Behind the column of a shop robot sits a computer whose sockets are reached through an opening in the housing's flat back wall. This door closes it between service visits. The opening's centre is the datum.
- Opening: 84 wide, 36 high.
- Screw posts: 2.3 mm pilot holes for 2.9 mm tapping screws, 50 mm to each side, level with the centre.
- Flat wall: to 59 mm on each side, where the corners begin to round.
- Above: air vents start 26 mm up and must stay open.
- Below: screw heads start 26 mm down.
- Load: only handling. The wall is painted white, and the door should match it.
- Number: 150 a year.

A flat plate laid over the opening is enough, so the door is cut on a CNC router from 2 mm white ABS sheet and needs no mould or paint. It is not laser-cut: that melts and browns the edge of white ABS, and the fumes contain hydrogen cyanide.

It measures 114 x 44 mm. That laps the opening by 15 mm at each end, where the screws are, and by 4 mm above and below. It stays on the flat part of the wall and 4 mm clear of vents and screw heads. The corners have a 6 mm radius.

Two 3.4 mm holes, 100 mm apart, clear the tapping screws by 0.5 mm, which takes up the scatter of the posts. Each hole lies 7 mm from the door's end. Two screws suffice because the door carries nothing.

The model, in FreeCAD:

```python
"""Service door."""

import FreeCAD as App
import Part
from FreeCAD import Vector

Z = Vector(0, 0, 1)
SIDES = (-1, 1)
TAIL_T = 2
DOOR = (84, 36)
CLEARANCE = {2: 2.4, 2.5: 2.9, 3: 3.4, 4: 4.5, 5: 5.5, 6: 6.6, 8: 9}


def service_door_holes():
    return [
        Part.makeCylinder(CLEARANCE[3] / 2, TAIL_T + 2, Vector(s * (DOOR[0] / 2 + 8), 0, -1), Z)
        for s in SIDES
    ]


length, width = DOOR[0] + 30, DOOR[1] + 8
door = Part.makeBox(length, width, TAIL_T, Vector(-length / 2, -width / 2, 0))
corners = [e for e in door.Edges if e.BoundBox.ZLength > TAIL_T / 2]
door = door.makeFillet(6, corners)
door = door.cut(service_door_holes())

result = door
Part.show(result)
```
